- Right side, seen from the front, of a mobile robot's welded tub; carries two driven wheels. 200 a year.
- Datum: ground under the wall's outer face, midway between axles; y rearward, z up, mm.
- Wheel bearings: 52 spigots at y ±216, z 130, each with four M8 on 75, at 45°.
- Doublers: 4 mm steel, one behind each bearing, welded to the wall's inner face and to the floor pan, with the same holes.
- Floor pan, 2 mm steel: z 60 from y −330 to 321, then rising at 60° to upright ends at −353 and 344.
- Deck: seat at z 346; M5 screws at y −200, −135, 50, 285.
- Front cover: inner face leans back 28° from (−353, 233); M4 studs 25 and 78 up it.
- Rear cover: M5 at z 190, 295. All cover and deck fixings lie 15 inboard.
- Fender: M5 studs with 6.5 flanges, z 317, y −250, −150, −80, −10, 100, 260.
- Circuit board: M3 at y ±42, z 106 and 174.
- M12 cable glands: z 215, y −45, 24, 48.
- Wheel load: 440 N; wet.

The wall has to weld to a steel pan and offer fixings in four directions, so I cut it by laser from 2 mm S355 and fold the fixings out of the same sheet. Three flanges turn inward: a long one on top for the deck, one on the front slope and one at the rear. Each is 28 mm wide, which leaves 13 mm of metal beyond the screw line. The deck's and rear cover's screws get pressed-in M5 nuts, in 6.4 mm holes.

The two short flanges start from reliefs 2 mm wide, so the bends do not tear the edge beside them.

The bearing holes are 52.4 mm, a loose fit on the spigots: a welded sheet should not be what centres a shaft. Each wheel's middle lies 65.5 mm outside the wall, so its 440 N bends the wall with 29 N m; I leave that to the doublers, which make the steel 6 mm thick there. The fender holes are 8 mm, which gives the studs' 6.5 mm flanges 0.75 mm of room all round for the scatter of welding. The glands get 12.3 mm holes and the board's standoffs 4.2 mm ones.

The part in build123d (millimetres):

```python
"""Right wall."""

import math
from build123d import *

X = Vector(1, 0, 0)


def sin(degrees):
    return math.sin(math.radians(degrees))


def cos(degrees):
    return math.cos(math.radians(degrees))


def tan(degrees):
    return math.tan(math.radians(degrees))


SHEET = 2
CLEAR = {3: 3.4, 4: 4.5, 5: 5.5, 6: 6.6, 8: 9}
CLINCH = {4: (5.4, 7.9, 2), 5: (6.4, 8.7, 2), 6: (8.7, 11, 4)}  # self-clinching nuts: hole, body, height
STANDOFF_D = 4.2
STUD_HOLE = 7
FENDER_HOLE = 8
GLAND_HOLE = 12.3  # M12 cable glands
TYRE_D = 260
AXLE_Y, AXLE_Z = 216, TYRE_D / 2
TUB_X = 305
FLOOR_Z = 60
CHIN_Y = -330
CHIN_ANGLE = 60
TAIL_Y, TUB_REAR_Z = 344, 160
WALL_FLANGE, TAB_X = 28, 290  # inturned flanges of the side walls, and their line of screws
GLAND_Z = 215
NOSE_Y = -355
CREASE_Z = 234
LEAN = 28
FACET_L = 100
TAB_STUDS = (25, 78)  # up the sloping facet
FACET = Plane((0, NOSE_Y, CREASE_Z), X, (0, -cos(LEAN), sin(LEAN)))  # its y runs up the slope
REAR_TOP_Z = 326
REAR_TAB_Z = (190, 295)
DECK_Z = 350
DECK_SCREWS_Y = (-200, -135, 50, 285)
GASKET_FRONT = -282
GASKET_REAR = 322
DECK_WASHER = (5.3, 15, 2)  # DIN 7349: the deck is screwed down on these and on the cross members' tongues, which leaves the foam squeezed by a third
WALL_TOP = DECK_Z - SHEET - DECK_WASHER[2]
FENDER_STUD_Z = 317
FENDER_STUDS_Y = (-250, -150, -80, -10, 100, 260)
STOP_Y = -45
KEY_Y = 36
KEY_STUDS = 24
GLANDS_Y = (STOP_Y, KEY_Y - KEY_STUDS / 2, KEY_Y + KEY_STUDS / 2)
SPIGOT_D = 52
HOUSING_PCD = 75
DRIVER_Z = 140
DRIVER_HOLES = [(x, y) for x in (-42, 42) for y in (-34, 34)]


def ring(pcd, start=0):
    return [(pcd / 2 * cos(start + a), pcd / 2 * sin(start + a)) for a in (0, 90, 180, 270)]


def moved(points, by):
    return [(x + by[0], y + by[1]) for x, y in points]


def setback(angle, t=SHEET, r=None):
    """From the corner of two outer faces to where the bend begins."""
    return ((r or t) + t) * tan(angle / 2)


def fold(face, a, b, angle, t=SHEET, r=None):
    """Adds a bend along the edge a to b, which runs clockwise round a facet; the metal lies under the facet's plane, and a positive angle bends it down.
    Gives the plane of the next facet: x along the edge from its middle, y away from the bend."""
    start, end, up = face.from_local_coords(a), face.from_local_coords(b), face.z_dir
    along, r = (end - start).normalized(), r or t
    axis = Axis(start - up * (r + t), -along) if angle > 0 else Axis(start + up * r, along)
    revolve(Face(Wire.make_polygon([start, end, end - up * t, start - up * t])), axis, abs(angle))
    middle = axis.position + ((start + end) / 2 - axis.position).rotate(Axis((0, 0, 0), axis.direction), abs(angle))
    return Plane(middle, along, up.rotate(Axis((0, 0, 0), axis.direction), abs(angle)))


def flange(face, width, length, t=SHEET, corner=0):
    """Adds a rectangular facet that starts at a bend."""
    with BuildSketch(face) as flat:
        Rectangle(width, length, align=(Align.CENTER, Align.MIN))
        if corner:
            fillet(flat.vertices().group_by(Axis.Y)[-1], corner)
    extrude(flat.sketch, amount=t, dir=-face.z_dir)


def spots(face, points, origin=(0, 0, 0)):
    """Where points of the robot lie on a facet of a piece that stands at origin."""
    return [tuple(face.to_local_coords(Vector(p) - Vector(origin)))[:2] for p in points]


def pierce(face, places, d, t=SHEET):
    """Round holes through one facet."""
    with BuildSketch(face) as holes:
        with Locations(*places):
            Circle(d / 2)
    extrude(holes.sketch, amount=t, dir=-face.z_dir, mode=Mode.SUBTRACT)


BEND = setback(90)
CHIN_RISE = (CHIN_Y - NOSE_Y - SHEET) * tan(CHIN_ANGLE)
TAIL_FOOT_Y = TAIL_Y - CHIN_RISE / tan(CHIN_ANGLE)


def relieved(place, start, end):
    """A wall's edge where a tab is bent from it, with a relief at each end; place(along, back) gives a point so far behind the tab's outer face."""
    gap, deep = math.copysign(SHEET, end - start), BEND + SHEET
    return [place(*p) for p in ((start - gap, 0.5), (start - gap, deep), (start, deep), (start, BEND), (end, BEND), (end, deep), (end + gap, deep), (end + gap, 0.5))]


glands = GLANDS_Y

at, web, top, knee = (TUB_X, 0, 0), Plane.YZ, WALL_TOP - BEND, FLOOR_Z + CHIN_RISE
slope = lambda up, back: tuple(FACET.from_local_coords((0, up, -SHEET - back)))[1:]
rear = lambda z, back: (TAIL_Y - back, z)
front_tab, rear_tab = (TAB_STUDS[1] + 12, TAB_STUDS[0] - 12), (REAR_TAB_Z[0] - 15, REAR_TAB_Z[1] + 15)
with BuildPart() as wall:
    with BuildSketch(web):
        Polygon((CHIN_Y, FLOOR_Z), (TAIL_FOOT_Y, FLOOR_Z), (TAIL_Y, knee), (TAIL_Y, TUB_REAR_Z), *relieved(rear, *rear_tab), rear(REAR_TOP_Z, 0.5), (GASKET_REAR + 6, top),
                (GASKET_FRONT - 6, top), slope(FACET_L - 1, 0.5), *relieved(slope, *front_tab), slope(1, 0.5), (NOSE_Y + SHEET, CREASE_Z - 3), (NOSE_Y + SHEET, knee), align=None)
    extrude(amount=-SHEET)
    for y in (-AXLE_Y, AXLE_Y):
        pierce(web, [(y, AXLE_Z)], SPIGOT_D + 0.4)
        pierce(web, moved(ring(HOUSING_PCD, 45), (y, AXLE_Z)), CLEAR[8])
    pierce(web, [(y, FENDER_STUD_Z) for y in FENDER_STUDS_Y], FENDER_HOLE)
    pierce(web, moved(DRIVER_HOLES, (0, DRIVER_Z)), STANDOFF_D)
    if glands:
        pierce(web, [(y, GLAND_Z) for y in glands], GLAND_HOLE)
    shelf = fold(web, (GASKET_FRONT, top), (GASKET_REAR, top), 90)
    flange(shelf, GASKET_REAR - GASKET_FRONT, WALL_FLANGE - BEND, corner=4)
    pierce(shelf, spots(shelf, [(TAB_X, y, 0) for y in DECK_SCREWS_Y], at), CLINCH[5][0])
    high, low = front_tab
    tab = fold(web, slope(low, BEND), slope(high, BEND), 90)
    flange(tab, high - low, WALL_FLANGE - BEND, corner=4)
    pierce(tab, spots(tab, [FACET.from_local_coords((TAB_X, up)) for up in TAB_STUDS], at), STUD_HOLE)
    low, high = rear_tab
    tab = fold(web, rear(high, BEND), rear(low, BEND), 90)
    flange(tab, high - low, WALL_FLANGE - BEND, corner=4)
    pierce(tab, spots(tab, [(TAB_X, 0, z) for z in REAR_TAB_Z], at), CLINCH[5][0])

result = wall.part
```
